At each front corner of a rack-mounted battery module, an upright joins the floor, the top rail, a handle and a rack ear. Measured from its front outside edge at mid-height, the front panel lies on its front with M3 screws 8.05 mm inboard at heights 0 and ±74.5, the handle's M5 screws come through 25.05 mm inboard at +60.65 and −59.35, and the ear's M4 screws enter the outer side 24 mm back at 0 and ±55; the floor's top is at −81.15, the rail's underside at +81.15 and 3 to 26 mm back, the lips of both begin 37 mm inboard, and the floor's side flange begins 41 mm back. The M3 and M4 screws are held by self-clinching nuts, pressed into the post from inside, whose shanks need holes of 4.2 and 5.4 mm. One handle may be pulled forward with 920 N, which is 1.5 times the 49.7 kg module with some margin; use is indoors, and 6,000 are needed a year for left and right corners.

The handle pulls on the post's front 25 mm inboard of its side, so the bend between them is what has to be strong. If its full height shares the load, 920 N × 20 mm on 161.3 × 2² / 6 = 107.5 mm³ gives 171 MPa. I take 2 mm S355, laser-cut and bent at a 3 mm inside radius, which this grade needs.

The front is 35 mm wide and the side 40 mm deep. At top and bottom the side folds inwards into tabs 32 mm long and 18 mm wide, which are spot-welded to the floor and the top rail. Reliefs keep these folds apart from the long bend.

All holes are symmetrical about mid-height, so one part turned over serves both corners. The handle sits 0.65 mm off that middle, and slots 7.5 mm high and 6 mm wide take up the difference. The M3 holes lie within 1 mm of the bend and are drilled after bending.

The part in OpenSCAD (millimetres):

```openscad
// Corner post. Its origin is the middle of the front outside edge.

$fn = 96;

WIDTH = 432.5;
HEIGHT = 166;
// sheet gauges
COVER = 1;
SKIN = 1.2;
FRAME = 1.5;
POST = 2;
PLATE = 2;
STRONG_BEND = 1.5;  // least inside radius of S355, in thicknesses
COAT_ROOM = 0.2;  // between frame and cover
IN_X = WIDTH / 2 - COVER - COAT_ROOM;
IN_Z = HEIGHT - COVER;
MID_Z = (SKIN + IN_Z - FRAME) / 2;
LIP = 16;
POST_LIP = 35;
POST_DEPTH = 42;
EDGE_X = 207;
EDGE_Z = 74.5;
POST_SCREWS = [for (k = [-1, 0, 1]) [EDGE_X, MID_Z + k * EDGE_Z]];
CLINCH_3 = 4.2;  // shanks of the M3 and M4 self-clinching nuts
CLINCH_4 = 5.4;
EAR_SCREWS = [for (k = [-1, 0, 1]) [26, MID_Z + k * 55]];
HANDLE_X = 190;
HANDLE_SPAN = 120;
SIDES = [-1, 1];

t = POST;
half = MID_Z - SKIN;
r = STRONG_BEND * POST;
tab_y = r + t + 3;
eps = 0.01;

// Sheet of thickness t, bent at an inside radius of r about the corners of the child.
module section(t, r) {
    difference() {
        offset(r = r + t) children();
        offset(r = r) children();
    }
}

// A place whose z axis looks out of the front.
module front(x, z, y = 0) {
    translate([x, y, z]) rotate([90, 0, 0]) children();
}

// A place at x on side s, looking outward.
module side(s, y, z, x) {
    translate([s * x, y, z]) rotate([0, s * 90, 0]) children();
}

// Hole down from the place's origin.
module hole(d, depth) {
    translate([0, 0, -depth - eps]) cylinder(d = d, h = depth + 2 * eps);
}

module angle_profile() {
    intersection() {
        translate([-POST_LIP, 0]) square([POST_LIP, POST_DEPTH - PLATE]);
        section(t, r)
            translate([-2 * POST_LIP, r + t])
                square([2 * POST_LIP - r - t, 2 * POST_DEPTH]);
    }
}

module tab_profile() {
    length = LIP + 2;
    intersection() {
        translate([-length, -half]) square([length, 2 * half]);
        section(t, r)
            translate([-2 * length, -half + r + t])
                square([2 * length - r - t, 2 * (half - r - t)]);
    }
}

module slot(length, width) {
    hull()
        for (s = SIDES)
            translate([0, s * (length - width) / 2]) circle(d = width);
}

difference() {
    union() {
        difference() {
            linear_extrude(2 * (half - 0.5), center = true) angle_profile();
            // relief beside each tab
            for (s = SIDES)
                translate([-t - eps, tab_y - t, s * half - r - t])
                    cube([2 * t, POST_DEPTH, 2 * (r + t)]);
        }
        front(0, 0, POST_DEPTH - PLATE)
            linear_extrude(POST_DEPTH - PLATE - tab_y) tab_profile();
    }

    // the handle is screwed through panel and post, so that the frame takes its pull
    for (s = SIDES)
        front(HANDLE_X - IN_X, s * HANDLE_SPAN / 2)
            translate([0, 0, -t - eps])
                linear_extrude(t + 2 * eps) slot(7.5, 6);

    for (p = POST_SCREWS)
        front(p[0] - IN_X, p[1] - MID_Z) hole(CLINCH_3, t);

    for (p = EAR_SCREWS)
        side(1, p[0] - PLATE, p[1] - MID_Z, 0) hole(CLINCH_4, t);
}
```
